In a leg exerciser, this member joins a pivot on a moving carriage to the two 20 mm steel tubes of the calf frame, and is welded to both tubes and to two 4 mm pivot plates that stand 8 mm apart. From the pivot, the tubes' axes lie 285 mm up and 122 mm to either side, inclined at 46° to the member's own plane; about 365 N acts across that plane at the pivot. The member leans as low as 27° above level over a housing roof that is 25 mm below the pivot, with a recess 12 deep and 68 wide at its top along the middle, and must stay over 25 mm from it for the sake of fingers. It is in plain view and wiped with disinfectant; the yearly need is 300.

A single bent tube gives both arms and the crosspiece with no joint between them. I use 304, which welds to the frame and polishes. Half the load on a 285 mm arm makes 52 N·m; in 18 × 2.5 tube that is 125 MPa, against a yield of about 205.

The crosspiece lies 22 mm above the pivot and is straight for 40 mm, enough for both pivot plates. From there the tube splays upward at 25° before it turns into the arms, so it has already risen where the recess ends. That keeps about 27 mm to the roof at the lowest lean. All four bends have a 40 mm radius, for one tool.

The arms' ends are coped to the 20 mm tubes at 46°. A 3 mm hole in the crosspiece, between the plates, lets air out while the ends are welded shut.

CAD program (FreeCAD, mm):

```python
"""Fork."""

import math
import FreeCAD as App
import Part
from FreeCAD import Vector

SIDES = (-1, 1)  # near, far


def sin(a):
    return math.sin(math.radians(a))


def cos(a):
    return math.cos(math.radians(a))


def tan(a):
    return math.tan(math.radians(a))


FORK_LENGTH = 285
FORK_ANGLE = 46
FRAME_Y = 122
TUBE_D = 20
VENT_D = 3  # lets the air out of a tube as it is welded shut
FORK_D, FORK_R, FORK_SPLAY, FORK_FLAT, FORK_RISE = 18, 40, 25, 40, 22
FORK_WALL = 2.5


def bent_path(points, radius):
    edges = []
    start = points[0]
    for before, corner, after in zip(points, points[1:], points[2:]):
        a = (before - corner).normalize()
        b = (after - corner).normalize()
        half = math.degrees(a.getAngle(b)) / 2
        first = corner + a * (radius / tan(half))
        middle = corner + (a + b).normalize() * (radius / sin(half) - radius)
        last = corner + b * (radius / tan(half))
        edges.append(Part.LineSegment(start, first).toShape())
        edges.append(Part.Arc(first, middle, last).toShape())
        start = last
    edges.append(Part.LineSegment(start, points[-1]).toShape())
    return Part.Wire(edges)


def bent_tube(points, radius, d, wall):
    path = bent_path(points, radius)
    outer, inner = [
        path.makePipeShell([Part.Wire(Part.makeCircle(r, points[0], points[1] - points[0]))], True, False)
        for r in (d / 2, d / 2 - wall)
    ]
    return outer.cut(inner)


def bore(at, way, d, depth):
    return Part.makeCylinder(d / 2, depth, at, way)


def fork_path():
    """X runs up the legs from the fork's pivot, Y across."""
    inner = FORK_FLAT / 2 + FORK_R * tan(FORK_SPLAY / 2)
    half = [
        Vector(FORK_LENGTH, FRAME_Y, 0),
        Vector(FORK_RISE + (FRAME_Y - inner) * tan(FORK_SPLAY), FRAME_Y, 0),
        Vector(FORK_RISE, inner, 0),
    ]
    return half + [Vector(p.x, -p.y, 0) for p in reversed(half)]


FORK_COPE = Vector(cos(FORK_ANGLE), 0, -sin(FORK_ANGLE))  # the calf tubes' direction

fork = bent_tube(fork_path(), FORK_R, FORK_D, FORK_WALL)
# bored from below, which keeps the cylinder's seam off the coped ends
for s in SIDES:
    fork = fork.cut(bore(Vector(FORK_LENGTH, s * FRAME_Y, 0) + FORK_COPE * 40, FORK_COPE * -1, TUBE_D, 80))
fork = fork.cut(bore(Vector(FORK_RISE, 0, 0), Vector(-1, 0, 0), VENT_D, FORK_D))

result = fork
Part.show(result)
```
